- Turns a steering fin's shaft 30 degrees either way, driven by a small gear. 36 a year.
- Datum: the shaft's inner end, z = 0, z toward the fin.
- Shaft: 14 diameter, with a 4 mm cross hole at z = 4.8 for a 4 x 20 spring pin.
- Driving gear: 18 teeth, module 1.25, 20 degrees, axis 45 away, from z = -0.8 to 9.2. Ratio 3:1.
- Torque on the shaft: 6 N m, 14 at peak.
- Two fixed 4 mm stop pins stand at radius 14.7, square to the line between the axes, and reach down to z = 6.2. They must stop the part just past 30 degrees.
- Room: z = -1 to 9.2.
- For new seals the shaft is drawn out toward the fin while this part stays in place. The spring pin can be reached only from the side away from the driving gear.
- Dry, greased.

A 3:1 ratio with an 18-tooth gear makes a 54-tooth wheel. Only 60 degrees of travel is used, so 15 teeth are enough: they span 100 degrees, and at the stops more than two still lie beyond the mesh.

The straight flanks, 50 degrees either side of the middle, do a second job. They meet the stop pins at 32 degrees. The hub's 12 mm radius passes those pins with 0.7 mm to spare.

At peak the teeth carry 14 / 0.03375 = 415 N on a 9 mm face. That bends them with about 90 MPa, little for 42CrMo4. The blank is milled from flat bar and reamed to 14 mm, then the teeth are hobbed.

The cross hole starts at the back of the hub, runs through the bore and ends in a 14 mm window. A punch drives the 20 mm pin on into this window. There it lies clear of the shaft, which then slides out.

The model, in FreeCAD:

```python
"""Fin sector."""

import math
import FreeCAD as App
import Part
from FreeCAD import Vector

FIN_SHAFT_D = 14
MODULE = 1.25
WHEEL_TEETH = 54
SECTOR_TEETH = 15
BACKLASH = 0.06
SECTOR_Z, SECTOR_T, SECTOR_HUB_R, SECTOR_PIN_Z, SECTOR_WINDOW_X, SECTOR_WINDOW_D, SECTOR_FILLET = 67.8, 9, 12, 72.6, 21, 14, 1.5
SECTOR_PIN_HOLE_L = 30


def polar(r, angle):
    return Vector(r * math.cos(math.radians(angle)), r * math.sin(math.radians(angle)), 0)


def spline(points):
    curve = Part.BSplineCurve()
    curve.interpolate(points)
    return curve.toShape()


def arc(r, start, end):
    return Part.Arc(polar(r, start), polar(r, (start + end) / 2), polar(r, end)).toShape()


def gear_outline(teeth, count=None):
    """Involute teeth of 20 degrees, one of them on +x; with count, a sector of so many."""
    pitch_r = MODULE * teeth / 2
    base_r, root_r, tip_r = pitch_r * math.cos(math.radians(20)), pitch_r - 1.25 * MODULE, pitch_r + MODULE

    def involute(r):
        a = math.acos(min(base_r / r, 1))
        return math.tan(a) - a

    def half(r):
        return math.degrees((math.pi * MODULE / 2 - BACKLASH) / (2 * pitch_r) + involute(pitch_r) - involute(r))

    radii = (root_r, (max(base_r, root_r) + pitch_r) / 2, pitch_r + 0.2 * MODULE, tip_r)
    middles = [(k - (count or 0) // 2) * 360 / teeth for k in range(count or teeth)]
    edges = []
    for a in middles:
        edges.append(spline([polar(r, a - half(r)) for r in radii]))
        edges.append(arc(tip_r, a - half(tip_r), a + half(tip_r)))
        edges.append(spline([polar(r, a + half(r)) for r in radii[::-1]]))
        if not count or a != middles[-1]:
            edges.append(arc(root_r, a + half(root_r), a + 360 / teeth - half(root_r)))
    if count:
        side = middles[-1] + 180 / teeth
        edges += Part.makePolygon([
            polar(root_r, middles[-1] + half(root_r)),
            polar(root_r, side),
            Vector(0, 0, 0),
            polar(root_r, -side),
            polar(root_r, middles[0] - half(root_r)),
        ]).Edges
    return Part.Face(Part.Wire(edges))


sector = gear_outline(WHEEL_TEETH, SECTOR_TEETH).extrude(Vector(0, 0, SECTOR_T))
sector = sector.fuse(Part.makeCylinder(SECTOR_HUB_R, SECTOR_T)).removeSplitter()

# the two upright corners where the sector's sides meet the hub
corners = [
    e for e in sector.Edges
    if e.BoundBox.ZLength > SECTOR_T / 2
    and e.CenterOfMass.x > 0
    and abs(math.hypot(e.CenterOfMass.x, e.CenterOfMass.y) - SECTOR_HUB_R) < 0.01
]
sector = sector.makeFillet(SECTOR_FILLET, corners)

shaft_bore = Part.makeCylinder(FIN_SHAFT_D / 2, SECTOR_T + 2, Vector(0, 0, -1))
# the pin is driven on into here, until the shaft is free
window = Part.makeCylinder(SECTOR_WINDOW_D / 2, SECTOR_T + 2, Vector(SECTOR_WINDOW_X, 0, -1))
pin_hole = Part.makeCylinder(
    4 / 2, SECTOR_PIN_HOLE_L + 1, Vector(-SECTOR_HUB_R - 1, 0, SECTOR_PIN_Z - SECTOR_Z), Vector(1, 0, 0)
)

result = sector.cut(shaft_bore).cut(window).cut(pin_hole)
Part.show(result)
```
